The oil tank of a stacker is a folded steel trough with a flange at one end and a lid on top. Its other end is open and needs closing. y and z are the truck's coordinates.

- The trough is 3 mm sheet. Outside it spans y 225 to 570 and z 325 to 552, with 6 mm outside radii at the two lower bends.
- The lid, 12 mm thick, lies on top at z 552 and reaches 3 mm past the trough's end.
- Up to 24 litres of hydraulic oil, 0.22 m deep, slosh when the truck brakes.
- It must stay oil-tight for the truck's life, with every seam open to inspection from outside.
- Nothing is mounted on it.
- 120 a year.

Oil 0.22 m deep presses with 870 × 9.81 × 0.22 = 1.9 kPa at the bottom, which is next to nothing for a steel plate of this size. Tightness decides the design, not strength.

I use 3 mm S235, the trough's own thickness, so where the two meet both sides of the seam heat evenly and neither burns through. The 12 mm lid draws off more heat, so along the top edge the welder aims the arc mostly at the lid.

The plate could sit inside the trough, but then it would have to fit the inner bends closely, and the seam would lie in a recess. I set it against the trough's end instead. Its outline, 345 × 227 mm with 6 mm lower corners, matches the outside, so one continuous seam runs round the edge in plain view. The top edge is straight and closes under the lid's overhang.

It has no holes. It is simply cut to outline and welded in before the tank is coated.

The part in build123d (millimetres):

```python
"""Tank end, drawn flat: x is the truck's y, y is the truck's z, and z = 0 lies against the trough's end."""

from build123d import *

TANK = (-290, 225, 570, 325, 552)  # inner end, rear, front, bottom, top of the walls
TANK_T = 3


def outline(*corners, on=Plane.XY):
    """A sketch through corners (u, v) or (u, v, radius)."""
    turn = sum(a[0] * b[1] - a[1] * b[0] for a, b in zip(corners, corners[1:] + corners[:1]))
    with BuildSketch() as sketch:
        Polygon(*[c[:2] for c in (corners if turn > 0 else corners[::-1])], align=None)
        for u, v, radius in (c for c in corners if len(c) > 2):
            fillet(sketch.vertices().sort_by_distance((u, v, 0))[0], radius)
    return on * sketch.sketch


_, rear, front, bottom, top = TANK
with BuildPart() as plate:
    extrude(outline((rear, top), (rear, bottom, 2 * TANK_T), (front, bottom, 2 * TANK_T), (front, top)), TANK_T)

result = plate.part
```
